Design the middle layer of the case of a 220 V, 63 A transfer switch; it parts the two poles, whose middle planes, 19.6 mm apart, are its seams to cover and shell. In depth/height (mm from the case's back at shaft height) it takes 8 mm shaft hubs at 29.6/0, a 5.6 mm handle axle at 52/0, 2.5 mm toggle pivots at 29.6/-29 pushed with 20 N, 20.8×9 arc chutes at 29.6/26.5, and 2.5 mm rivets at 10.5/43, 27.7/41.3, 56.4/±32.8, 30/-43.2 and 9/-40.8; each pole's 2 mm bars have their backs at 15.6/53.4, 41.6/41.1 and 41.6/-41.1, where 12 mm cages are tightened to 2 N m on 25 mm² wire. The rail recess is 5.2 deep from -18.7 to 16.5, with 17.6 mm sliders above and below, a cap covers the front to ±22.5, air reaches 40 °C, and 100,000 are needed yearly. The layer also stops the handle's drum, 17.7 mm in radius and 57° to each side of its middle, at 16° above and below straight ahead, and lets a 1 mm sensing lead through at each of 55.2/±27.8 and 23.8/45.

The layer has to insulate the poles from each other, carry parts of both and guide arc gas, so it is one injection moulding in flame-retardant PA6. A 1.7 mm web parts the poles, with a chamber on each side. As the seams lie on the poles' middle planes, half of every wire mouth and screw hole is open at the edge and needs no slide.

Spigots 4.2 mm across and 4 mm long surround the rivets. On a flat seam, the path from the edge of a boss to the rivet hole would be about 1.3 mm; over the spigot and its chamfered tip it is about 0.6 + 4.1 + 0.3 = 5 mm.

Ribs 1.5 mm thick lead gas down a duct at the back, away from the handle. Others end 0.15 mm from each cage and take the screwdriver's torque. A fixed hook reaches 2.1 mm behind the rail's upper lip, and notched channels guide the sliders.

The slots for the bars at 15.6/53.4 stop at height 59.0, which leaves about 0.7 mm of wall over the live bar ends, as at the other bars. Slots that ran out through the top wall, with bars up to height 60.3, would leave these ends bare and up to 0.6 mm proud of the case, where a finger from above can touch them. The designers of cover and shell are asked to stop their halves of these slots at 59.0 too, and the bars' designer to end these bars at 58.9, so that they fit with 0.1 mm to spare.

CAD program (CadQuery, mm):

```python
"""Frame, drawn flat: x is the depth from the case's back, y the height from the shaft, and z runs across the width from its middle."""

import cadquery as cq
from math import copysign, degrees, radians, sqrt, tan

DRAFT, WALL, RIB = 0.5, 1.7, 1.5
LINE, NEUTRAL = -17.6, 2  # middles of the poles, where the seams run
BACK_SEAM, WEB = 5.8, -9
BOTTOM, TOP, END, STEP = -45.8, 59.2, 47.8, 60.2
STEP_FACE, FACE, SHOULDER = 32.4, 58.4, 60
NOSE, NOSE_EDGE, CROWN, CAP_WALL = 22.5, 67.3, 71.7, 1.6  # DIN 43880 nose, 45 high
RAIL_FLOOR, RAIL_LOW, RAIL, RAIL_SLOT = 5.2, -18.7, 35.2, 1.3  # IEC 60715 hat rail, 35 x 7.5
RAIL_HIGH, HOOK, BACK_WALL = RAIL_LOW + RAIL, 14.4, 2
RIVETS = [(10.5, 43), (27.7, 41.3), (56.4, 32.8), (56.4, -32.8), (30, -43.2), (9, -40.8)]
RIVET_D = 2.5
BOSS = 5.6
SPIGOT, SPIGOT_L = 4.2, 4  # gives 5.5 of creepage from live metal to the rivets
PIPS = [(-22.5, 7.6), (-10.3, 7.6), (22, 7.6), (-10.3, -12.8), (22, -12.8)]
SLIDER_L = 36
SLIDER_PLATE = 1.9
SLIDER_BACK = 0.3
SLIDER_OUT = 7
SLIDER_TRAVEL = 6.5
GUIDE_W = 21.2
GUIDE_T = 1.4
TAIL_GUIDE = (9, 14.4)
NOSE_GUIDE = (30.4, 32.7)
SLIDERS = [(BOTTOM - SLIDER_OUT, 1), (TOP + SLIDER_OUT, -1)]  # tail, and the way the nose points
BAR_W = 9.2
BAR_T = 2
BAR_TONGUE = 8
BAR_TAB = 6.4
BAR_END = 15.8
LOAD_END = 27
SCREW_L = 9.5
SCREW_HIGH = 2.6
SCREW_HOLE = 6.6
BAR_DEPTH, POCKET, TAB_SKIN = 16.8, 5, 0.7
LIP = BAR_DEPTH - BAR_T - SCREW_L - SCREW_HIGH - 0.15  # wall over the live heads; a test finger enters the hole by 1.75
SOURCE_1, SOURCE_2, LOAD = (FACE - BAR_DEPTH, 41.1, 1), (STEP_FACE - BAR_DEPTH, 53.4, 1), (FACE - BAR_DEPTH, -41.1, -1)
TERMINALS = (SOURCE_1, SOURCE_2, LOAD)
CAGE_W = 12
CAGE_T = 1.6
CAGE_OPEN = 7
AXIS = (SOURCE_1[0] + SOURCE_2[0] + BAR_T) / 2
BAR_GAP = SOURCE_1[0] - AXIS
HUB = 8
COLLAR = 10.8
BLADE_T = 2.5
TOGGLE_R = 15
TOGGLE_FOOT = 29
ROD_T = 1
ROD_EYE = 3.2
TRUNNION = 7
STUB = 2.5
CHUTE_V = 26.5
CHUTE_H = 9
CHUTE_L = 20.8
CHUTE_W = 9
CHEEK_T = 1.2
BEHIND, BEFORE = (AXIS + way * (BAR_GAP + BAR_T + 0.05 + RIB / 2) for way in (-1, 1))  # these walls back the bars
DUCT_WALL = [(BEHIND, 30), (BEHIND, -26), (25.3, -37), (25.3, -48)]
FRONT_WALL = [(BEFORE, 35), (BEFORE, -2), (51.5, -9.5), (51.5, -21.5), (60, -28.3)]
ROOF, VENTS, LINK_WAY = 40.5, (13.6, 16.4, 19.2), (8.3, 16.4)
PIVOT = 52
THROW = 12
DRUM_R = 17.7
DRUM_ANGLE = 57
AXLE = 5.6
OVERTRAVEL = 4  # from the handle's rest to its stop
LINK_LEVEL = -22.6
LEAD_WAYS = {"J1": (55.2, 27.8), "J2": (23.8, 45), "J3": (55.2, -27.8)}
FOOT = (AXIS, -TOGGLE_FOOT)


def box(u0, u1, v0, v1):
    """The corners of a rectangle, anticlockwise, by its edges."""
    (u0, u1), (v0, v1) = sorted((u0, u1)), sorted((v0, v1))
    return [(u0, v0), (u1, v0), (u1, v1), (u0, v1)]


def left(a, b):
    """The unit vector to the left of the way from a to b."""
    way = (b - a).normalized()
    return cq.Vector(-way.y, way.x)


def mitre(m, n):
    """How a corner moves when its two sides move by 1 along their normals."""
    return (m + n) * (1 / (1 + m.dot(n)))


def rounded(corners, inset=0):
    """Draws a polygon whose corners are (x, y) or (x, y, radius), anticlockwise, less an inset.
    Its sides are (start, end) or, for arcs, (start, end, centre)."""
    points = [cq.Vector(c[0], c[1]) for c in corners]
    bends = []
    for i, (point, corner) in enumerate(zip(points, corners)):
        m, n = left(points[i - 1], point), left(point, points[(i + 1) % len(points)])
        if len(corner) == 3:
            radius = copysign(corner[2], m.cross(n).z)
            centre = point + mitre(m, n) * radius
            bends.append((centre - m * (radius - inset), centre - n * (radius - inset), centre))
        else:
            bends.append((point + mitre(m, n) * inset,) * 2)
    sides = []
    for bend, after in zip(bends, bends[1:] + bends[:1]):
        if len(bend) == 3:
            sides.append(bend)
        if (after[0] - bend[1]).Length > 1e-6:
            sides.append((bend[1], after[0]))
    return sides


def strip(corners, radius=3):
    """The corners of a rib that follows a line with rounded bends."""
    line = [cq.Vector(*c) for c in corners]
    normals = [left(a, b) for a, b in zip(line, line[1:])]
    edges = {-1: [], 1: []}
    for point, m, n in zip(line, normals[:1] + normals, normals + normals[-1:]):
        bend = m.cross(n).z
        for side, edge in edges.items():
            p = point + mitre(m, n) * (side * RIB / 2)
            edge.append((p.x, p.y, radius - side * copysign(RIB / 2, bend)) if bend else (p.x, p.y))
    return edges[-1] + edges[1][::-1]


def side_edge(a, b, centre=None):
    """A straight or round edge of a section."""
    if centre is None:
        return cq.Edge.makeLine(a, b)
    middle = centre + ((a + b) * 0.5 - centre).normalized() * (a - centre).Length
    return cq.Edge.makeThreePointArc(a, middle, b)


def prism(root, tip, start, end):
    """Builds the solid between two sections with matching sides."""
    root, tip = ([[p + cq.Vector(0, 0, z) for p in side] for side in sides] for sides, z in ((root, start), (tip, end)))
    faces = [cq.Face.makeFromWires(cq.Wire.assembleEdges([side_edge(*side) for side in sides])) for sides in (root, tip)]
    for low, high in zip(root, tip):
        if len(low) == 3:
            a, b, centre = low
            wedge = cq.Face.makeFromWires(cq.Wire.makePolygon([centre, a, high[0], high[2]], close=True))
            turn = (a - centre).cross(b - centre)
            sector = cq.Solid.revolve(wedge, degrees((a - centre).getAngle(b - centre)), centre, centre + turn)
            faces += [face for face in sector.Faces() if face.geomType() != "PLANE"]
        else:
            faces.append(cq.Face.makeFromWires(cq.Wire.makePolygon([low[0], low[1], high[1], high[0]], close=True)))
    return cq.Workplane(obj=cq.Solid.makeSolid(cq.Shell.makeShell(faces)))


def narrowing(start, end, draft=DRAFT):
    """How far the draft moves a side on the way from one level to another."""
    return abs(end - start) * tan(radians(draft))


def drafted(corners, start, end, draft=DRAFT, grow=0):
    """Extrudes a polygon from one level to another, narrowing by the draft on the way."""
    return prism(rounded(corners, -grow), rounded(corners, narrowing(start, end, draft) - grow), start, end)


def joined(solids):
    """Joins solids into one body."""
    whole, *others = solids
    for other in others:
        whole = whole.union(other)
    return whole


def posts(points, d, start, end, draft=DRAFT):
    """Round posts or holes between two levels."""
    tip = d / 2 - narrowing(start, end, draft)
    post = (
        cq.Workplane("XZ")
        .polyline([(0, start), (d / 2, start), (tip, end), (0, end)])
        .close()
        .revolve(360, (0, 0, 0), (0, 1, 0))
        .val()
    )
    return cq.Workplane(obj=cq.Compound.makeCompound([post.moved(cq.Location((x, y, 0))) for x, y in points]))


def pegs(points, d, start, end):
    """Round posts with a lead-in."""
    return posts(points, d, start, end).faces(">Z" if end > start else "<Z").edges().chamfer(0.3)


def pad(u0, u1, v0, v1, start, end, draft=DRAFT):
    """A rectangular rib or slot between two levels."""
    return drafted(box(u0, u1, v0, v1), start, end, draft)


def nose(inset=0):
    """Draws the section of the nose inside the cap, less an inset."""
    gap = CAP_WALL + 0.1
    half, edge, crown, radius = NOSE - gap, NOSE_EDGE - 0.65 * gap, CROWN - gap, 1 - gap / 3
    bow = (half**2 + (crown - edge) ** 2) / (2 * (crown - edge))  # radius of the front
    middle = cq.Vector(crown - bow, 0)
    u, v = middle.x + sqrt((bow - radius) ** 2 - (half - radius) ** 2), half - radius  # centre of the rounded edge
    touch = middle + (cq.Vector(u, v) - middle).normalized() * (bow - inset)
    foot, half = SHOULDER - 1 + inset, half - inset
    low = [cq.Vector(foot, -half), cq.Vector(u, -half), cq.Vector(touch.x, -touch.y)]
    high = [touch, cq.Vector(u, half), cq.Vector(foot, half)]
    return [
        (low[0], low[1]),
        (low[1], low[2], cq.Vector(u, -v)),
        (low[2], high[0], middle),
        (high[0], high[1], cq.Vector(u, v)),
        (high[1], high[2]),
        (high[2], low[0]),
    ]


def outline(ahead=False):
    """The outside of the case, whole or only ahead of the rail's floor."""
    front = [(44, END), (44.4, END + 1), (48.5, END + 1), (48.9, END), (FACE, END, 0.6), (FACE, 36), (SHOULDER, 32.5)]
    if ahead:
        rear = [(RAIL_FLOOR, TOP), (RAIL_FLOOR, BOTTOM)]
    else:
        rear = [(0, TOP, 0.5), (0, HOOK), (2.4, HOOK), (RAIL_FLOOR - RAIL_SLOT - 0.1, RAIL_HIGH - 0.9),
                (RAIL_FLOOR - RAIL_SLOT, RAIL_HIGH), (RAIL_FLOOR, RAIL_HIGH), (RAIL_FLOOR, RAIL_LOW), (0, RAIL_LOW - 2.4),
                (0, BOTTOM, 0.5)]
    return [(20.7, BOTTOM), (25.3, -END), *[(c[0], -c[1], *c[2:]) for c in front], *reversed(front),
            (STEP_FACE, END), (STEP_FACE, STEP, 0.8), (23, STEP), (21.7, STEP + 1.1), (17.4, STEP + 1.1), (15, TOP), *rear]


def room():
    """The inside of the case, open toward the cap."""
    front = [(FACE - LIP, END - WALL), (FACE - LIP, 33.6), (SHOULDER - WALL, 31.5), (SHOULDER - WALL, NOSE + 0.1), (CROWN + 2, NOSE + 0.1)]
    back = RAIL_FLOOR + WALL
    return [(back, BOTTOM + WALL), (21, BOTTOM + WALL), (25.6, WALL - END), *[(u, -v) for u, v in front], *reversed(front),
            (STEP_FACE - LIP, END - WALL), (STEP_FACE - LIP, STEP - WALL), (20, STEP - WALL), (19, TOP - 1.3), (back, TOP - 1.3)]


def bosses(d, start, end, draft=DRAFT):
    """The rivets' bosses; the lowest two run into the bottom wall."""
    solids = [posts(RIVETS[:-2], d, start, end, draft)]
    for u, v in RIVETS[-2:]:
        foot, r = v - d / 2 - 0.9, d / 2
        solids.append(drafted([(u - r, foot), (u + r, foot), (u + r, v + r, r), (u - r, v + r, r)], start, end, draft))
    return joined(solids)


def pole_ribs(floor, pole):
    """One side of a pole's chamber. Arc gas rises through the chutes, passes beside the long bar and leaves by a duct down the back;
    the roof keeps it from the leads, and the front wall from handle and flags."""
    way = 1 if floor > pole else -1
    walls = [strip(DUCT_WALL), strip(FRONT_WALL), box(0, AXIS + 2.5, ROOF, ROOF + RIB)]
    for bar, screw, out in TERMINALS:
        rear, inner = bar - CAGE_OPEN - CAGE_T - 0.2, screw - out * POCKET
        walls.append(box(rear - RIB, bar + BAR_DEPTH, inner, inner - out * RIB))
        walls.append(box(rear - RIB, rear, inner - out * RIB, screw + out * (POCKET + 1)))
    for wall, face in ((BEHIND, AXIS - BAR_GAP), (BEFORE, AXIS + BAR_GAP)):  # the bars' ends stand on ledges
        walls.append(box(wall, face, BAR_END - 0.1, BAR_END - 0.1 - RIB))
    walls.append(box(LOAD[0] - 2, LOAD[0] + 1.2, 0.1 - LOAD_END, 0.1 - LOAD_END + RIB))
    within = drafted(room(), floor, pole, grow=0.5)
    ribs = [joined(drafted(wall, floor, pole) for wall in walls).intersect(within)]

    for bar, screw, out in TERMINALS:
        for v in (screw - 3, screw + 3):  # they take the screwdriver's torque
            ribs.append(pad(bar - CAGE_OPEN - 1, bar + SCREW_L + 2, v - 0.6, v + 0.6, floor, pole + way * (CAGE_W / 2 + 0.15)))

    level, u, v = pole + way * (BAR_W / 2 + 0.1), CHUTE_L / 2, CHUTE_H / 2
    ribs.append(
        pad(BEHIND, BEFORE, CHUTE_V - v, CHUTE_V - v - 1.2, floor, level)
        .union(pad(AXIS - u - 1.2, AXIS + u + 1.2, CHUTE_V - v - 1.2, CHUTE_V + v + 1.2, floor, level))
        .cut(pad(AXIS - u - 0.1, AXIS + u + 0.1, CHUTE_V - v - 0.1, CHUTE_V + v + 0.1, floor, level, -DRAFT))
    )
    ribs.append(pad(AXIS - u - 0.5, AXIS + u + 0.5, CHUTE_V - 0.6, CHUTE_V + 0.6, floor, pole + way * (CHUTE_W / 2 + CHEEK_T + 0.1)))

    level = pole + way * (TRUNNION / 2 + 0.2)
    ribs.append(posts([FOOT], STUB + 2.8, floor, level).cut(posts([FOOT], STUB + 0.15, floor, level, -DRAFT)))
    return joined(ribs)


def pole_openings(pole, way):
    """Half of each terminal's openings, cut from the seam."""
    cuts = []
    for bar, screw, out in TERMINALS:
        wall, rib = (screw + out * 4, screw + out * 9), screw - out * POCKET
        cuts.append(pad(bar - CAGE_OPEN - 0.2, bar, *wall, pole, pole + way * (CAGE_W / 2 - CAGE_T)))  # wire mouth
        tab_end = out * (END - TAB_SKIN) if bar > AXIS else TOP - 0.2  # the wall covers the bars' ends; over the long ones it slopes up
        cuts.append(pad(bar - 1, bar + BAR_T + 0.1, wall[0], tab_end, pole, pole + way * (BAR_TAB / 2 + 0.1)))
        cuts.append(pad(bar - 0.1, bar + BAR_T + 0.1, rib + out, rib - out * (RIB + 1), pole, pole + way * (BAR_TONGUE / 2 + 0.1)))
        cuts.append(cq.Workplane("YZ", origin=(bar + BAR_DEPTH, screw, pole)).circle(SCREW_HOLE / 2).extrude(LIP + 0.5, both=True))
    bar, lead = SOURCE_2[0], LEAD_WAYS["J1"][1]
    cuts.append(pad(bar - 0.1, bar + BAR_T + 0.1, ROOF - 1, ROOF + RIB + 1, pole, pole + way * (BAR_W / 2 + 0.1)))
    cuts.append(pad(BEFORE - 1, BEFORE + 1, lead - 2, lead + 2, pole, pole + way * 2))  # the bar shuts this way for its lead
    for u in VENTS:
        cuts.append(pad(u - 0.7, u + 0.7, BOTTOM - 2, BOTTOM + 3, pole, pole + way * 5))
    return joined(cuts)


def channel():
    """The wall of the slider channels: two notches each, and grooves for the guides."""
    wall = [(8, 6), (9, 6), (9, 18.2), (10.7, 21.6), (10.7, 22.3), (9.35, 25.3), (10.85, 29.2), (9.4, 29.5), (9.4, 54), (8, 54)]
    groove = SLIDER_BACK + SLIDER_PLATE - 0.1
    guides = [box(8, GUIDE_W / 2 + 0.2, 6, TAIL_GUIDE[1]),
              box(8, GUIDE_W / 2 + 0.2, NOSE_GUIDE[0] - SLIDER_TRAVEL, SLIDER_L)]
    cuts = []
    for tail, up in SLIDERS:
        for corners, x, depth in [(wall, 0, RAIL_FLOOR - 0.05), *[(guide, groove, GUIDE_T + 0.3) for guide in guides]]:
            points = [(tail + up * v, -u) for u, v in corners]
            cuts.append(cq.Workplane("YZ", origin=(x, 0, 0)).polyline(points).close().extrude(depth))
    return joined(cuts)


def pips(low, high, seam):
    """Small pips on the floor of the rail recess."""
    return joined(
        cq.Workplane("YZ", origin=(RAIL_FLOOR + narrowing(seam, z) + 0.35, v, z)).circle(0.7).extrude(0.5, both=True)
        for z, v in PIPS
        if low < z < high
    )


back = RAIL_FLOOR + WALL
frame = (
    drafted(outline(), WEB, LINE)
    .union(drafted(outline(ahead=True), WEB, NEUTRAL))
    .union(prism(nose(), nose(narrowing(WEB, NEUTRAL)), WEB, NEUTRAL))
    .union(pad(RAIL_FLOOR, back, BOTTOM, TOP, WEB, BACK_SEAM))  # the back laps under the shell
    .cut(drafted(room(), WEB, LINE, -DRAFT))
    .cut(drafted(room(), WEB + WALL, NEUTRAL, -DRAFT))
)
for low, high in ((BOTTOM + WALL + 0.2, RAIL_LOW - 4), (RAIL_HIGH + WALL + 0.2, TOP - WALL)):  # cores the back
    frame = frame.cut(pad(BACK_WALL, RAIL_FLOOR + 0.2, low, high, LINE, WEB - 3))
frame = frame.cut(channel()).cut(bosses(BOSS + 0.3, NEUTRAL, BACK_SEAM, 0))

keeper = ROD_EYE + 0.5 - TOGGLE_R
for floor, pole, way in ((WEB, LINE, -1), (WEB + WALL, NEUTRAL, 1)):
    frame = (
        frame.union(bosses(BOSS, floor, pole))
        .union(pegs(RIVETS, SPIGOT, pole, pole + way * SPIGOT_L))
        .union(pole_ribs(floor, pole))
        .cut(pole_openings(pole, -way))
        .cut(posts(RIVETS, RIVET_D + 0.2, WEB, pole + way * SPIGOT_L, -DRAFT))
        .union(posts([(AXIS, 0)], COLLAR, floor, pole - way * (BLADE_T / 2 + 0.2)))  # the carrier's bearing
        .cut(posts([(AXIS, 0)], HUB, WEB, pole, -DRAFT))
        .union(pad(AXIS - 5.5, AXIS + 3.3, keeper, keeper - RIB, floor, pole - way * (ROD_T / 2 + 0.3)))  # keeps the rod on its post
    )

# shuts the link's way
frame = frame.union(pad(BEFORE - 0.6, BEFORE + 0.6, LINK_WAY[0] + 0.2, LINK_WAY[1] - 0.2, LINE, LINK_LEVEL + 0.3))
for way in (1, -1):  # stops for the handle's drum
    stop = pad(DRUM_R - 2, DRUM_R + 0.2, 0, way * 5.5, WEB, WEB - 4)
    frame = frame.union(stop.rotate((0, 0, 0), (0, 0, 1), way * (DRUM_ANGLE + THROW + OVERTRAVEL)).translate((PIVOT, 0, 0)))
frame = (
    frame.cut(posts([(PIVOT, 0)], AXLE + 0.15, WEB + WALL, WEB))
    .cut(posts(LEAD_WAYS.values(), 1.8, WEB + WALL, WEB))
    .union(pips(LINE, 0, WEB))
)

result = frame
```
